The seat of a standing trainer is set to the patient by sliding it along its arm, and it lifts off the top for cleaning. This is the piece that slides.

Distances run along the arm from its pivot, in the lowest setting. The arm is a painted square tube, 28.6 outside with R4 corners, and ends at 370. Three holes in its rear wall, at 305, 325 and 345, take a hardened 6 mm sprung pin. The pin's threaded boss, 16 across, sits on the slider's rear face at 305. The seat's steel plate lies on the front face, and the patient's weight acts at 291.

The arm swings from upright to nearly level, so those 981 N press first along it and then across it. One for each machine: 250 a year.

Square tube of 34.9 with a 2.8 wall measures 29.3 inside. Over the 28.6 arm that leaves about 0.4 mm on each side, enough for two coats of paint without a loose seat. The seam inside an ordinary welded tube can stand higher than that gap and would jam on the arm, so this tube must be ordered with its inner seam removed. A sawn length of S235 is nearly the whole part, and its flat faces suit the plate and the boss.

The length keeps the load between its ends. It runs from 260 to 370, so the weight at 291 presses it straight onto the arm. Raised by 40, it spans 300 to 410. The arm then fills it up to 370, and the weight at 331 still falls inside that overlap.

The pin's hole is 9 mm, in the rear wall only. It clears the 6 mm pin all round, so the boss alone guides it. With the arm upright, the pin could carry the whole 981 N at 35 MPa in shear. Bending is harder on it: the middle of the arm's wall lies 4.6 mm from the boss, which makes 4.5 N m and about 210 MPa. A hardened pin bears that.

The model, in OpenSCAD:

```openscad
// Seat slider.

$fn = 96;

WALL = 2.8;
TUBE_R = 4;
CLEAR_8 = 9;  // clearance hole for an M8 screw
SLIDER = 34.925;
SLIDER_LOW = 260;
SLIDER_TOP = 370;
SEAT_KNOB_Z = 305;
eps = 1;

module rounded_square(w, h, r) {
    offset(r = r)
        square([w - 2 * r, h - 2 * r], center = true);
}

module box_section(w, h, wall = WALL) {
    difference() {
        rounded_square(w, h, TUBE_R);
        rounded_square(w - 2 * wall, h - 2 * wall, TUBE_R - wall);
    }
}

difference() {
    translate([0, 0, SLIDER_LOW])
        linear_extrude(SLIDER_TOP - SLIDER_LOW)
            box_section(SLIDER, SLIDER);

    translate([-SLIDER / 2 - eps, 0, SEAT_KNOB_Z])
        rotate([0, 90, 0])
            cylinder(d = CLEAR_8, h = WALL + 2 + eps);
}
```
